The back of a delivery robot's head is a shallow dish that holds a screen panel over a sloping neck. Datum: the joint with the front panel, and its centre; mm, with "up" meaning up the slope.
- Front panel: oval, 182 to each side, 165 down and 229 up. Its six screw posts end 10 behind the joint, at (±85, −85), (±138, −25) and (±70, 128). They take 3.5 × 13 screws from behind.
- Neck: a flat oval seat 22 behind the joint, 160 to each side, 110 down and 165 up. Four 3.5 × 16 screws come from behind through 5.3 of other parts, at (±60, −42) and (±60, 95).
- A hand must reach cable sockets between ±47 across and 19 to 33 up.
- Three radio antennas lie inside.
- Load: 100 N on the rim.
- Yearly: 1,000.

Antennas inside rule out a metal dish. Moulded ABS lets the radio through and forms every boss and well in one shot. The wall is 2.5 mm.

The floor must lie flat on the neck, so no screw head may stand out. The six front-panel screws therefore sit in wells 9.5 mm deep. Each well's closed end meets a post of the panel, and the 13 mm screw still has 10.5 mm to grip it.

The four neck screws enter bosses that end 12 mm above the seat, in line with the posts. A 16 mm screw has 10.7 mm of thread there. A 100 N pull on the upper rim tips the bowl about the seat's lower edge, 339 mm away. If the upper two screws, 205 mm from that edge, took it all, each would carry 83 N.

The opening is 124 × 56 mm, from 8 to 64 mm up the slope, so fingers fit round the plugs. The floor round it stays flat for the antennas.

CAD program (CadQuery, mm):

```python
"""Head bowl."""

import math
import cadquery as cq

THIN_WALL = 2.5
THIN_INSIDE_R = 1.25
DRAFT = 1.5
TAPPING_PILOT = 2.8
TAPPING_CLEAR = 4
BOSS_D = 7.5
HEAD_FULL = 2.7
SEAT_W = -22  # the bowl's floor, behind its joint with the front panel (fascia)
BOWL_ROWS = [(0, 182, 165, 229), (-9, 181, 164, 227), (-12, 178, 158, 220), (SEAT_W, 160, 110, 165)]  # height, half width, reach down the slope (front) and up it (rear)
BOWL_BLEND = (0.15, 0.25)  # shares of the two walls that the blend inside its rim takes
SCREEN_V = 36
NECK_SCREW_X, NECK_SCREW_VS = 60, (-42, 95)
NECK_W = 124
NECK_H = 56
FASCIA_SCREWS = [(s * x, v) for x, v in ((85, -85), (138, -25), (70, 128)) for s in (-1, 1)]
FASCIA_SEAT = -10
SIDES = (-1, 1)


def slope(degrees):
    return math.tan(math.radians(degrees))


def pegs(points, top, d, draft=DRAFT):
    """Drafted rounds, d across at their tips, that grow from there down to the bowl's floor."""
    length = top - SEAT_W
    cone = cq.Solid.makeCone(d / 2, d / 2 + length * slope(draft), length, dir=cq.Vector(0, 0, -1))
    return (
        cq.Workplane("XY", origin=(0, 0, top))
        .pushPoints(points)
        .eachpoint(lambda loc: cone.moved(loc), True, combine=True)
    )


def plan(w, half, front, rear):
    """Half an ellipse up the slope (+y), and a fuller half down it."""
    points = []
    for k in range(32):
        c, s = math.cos(k * math.pi / 16), math.sin(k * math.pi / 16)
        reach, n = (front, HEAD_FULL) if s < 0 else (rear, 2)
        r = (abs(c / half) ** n + abs(s / reach) ** n) ** (-1 / n)
        points.append(cq.Vector(c * r, s * r, w))
    edge = cq.Edge.makeSpline(points, periodic=True, parameters=list(range(len(points) + 1)))
    return cq.Wire.assembleEdges([edge])


def head_loft(rows, ruled=True):
    return cq.Solid.makeLoft([plan(*row) for row in rows], ruled)


NECK_SCREWS = [(s * NECK_SCREW_X, v) for v in NECK_SCREW_VS for s in SIDES]


def bowl_rows(inset):
    return [
        (w + up * inset, half - side * inset, front - side * inset, rear - side * inset)
        for (w, half, front, rear), up, side in zip(BOWL_ROWS, (0, 0.5, 0.9, 1), (1, 1, 0.6, 0.3))
    ]


def toward(first, second, share):
    return [a + (b - a) * share for a, b in zip(first, second)]


def bowl_hollow():
    """Its corner under the rim is blended, from a little way along each wall."""
    rim, corner, *lower = bowl_rows(THIN_WALL)
    above, below = toward(corner, rim, BOWL_BLEND[0]), toward(corner, lower[0], BOWL_BLEND[1])
    blend = head_loft([above, toward(corner, toward(above, below, 0.5), 0.5), below], ruled=False)
    hollow = head_loft([rim, above]).fuse(blend, head_loft([below, *lower])).clean()
    return cq.Workplane(obj=hollow)


def bowl_wells(inset):
    return pegs(FASCIA_SCREWS, FASCIA_SEAT - THIN_WALL + inset, 8.5 + 1.6 * inset)


bosses = pegs(NECK_SCREWS, FASCIA_SEAT, BOSS_D, 0.7)

# The hollow less the bosses and wells that stand on its floor, rounded at their roots
hollow = (
    bowl_hollow()
    .cut(bosses)
    .cut(bowl_wells(THIN_WALL))
    .faces("<Z")
    .edges("%CIRCLE")
    .fillet(THIN_INSIDE_R)
)

floor = cq.Workplane("XY", origin=(0, 0, SEAT_W))
fascia_holes = floor.pushPoints(FASCIA_SCREWS).circle(TAPPING_CLEAR / 2).extrude(-SEAT_W)
neck_holes = floor.pushPoints(NECK_SCREWS).circle(TAPPING_PILOT / 2).extrude(-SEAT_W)
neck = floor.center(0, SCREEN_V).rect(NECK_W, NECK_H).extrude(-SEAT_W).edges("|Z").fillet(8)

result = (
    cq.Workplane(obj=head_loft(BOWL_ROWS))
    .cut(hollow)
    .cut(bowl_wells(0))
    .cut(fascia_holes)
    .cut(neck_holes)
    .cut(neck)
)
```
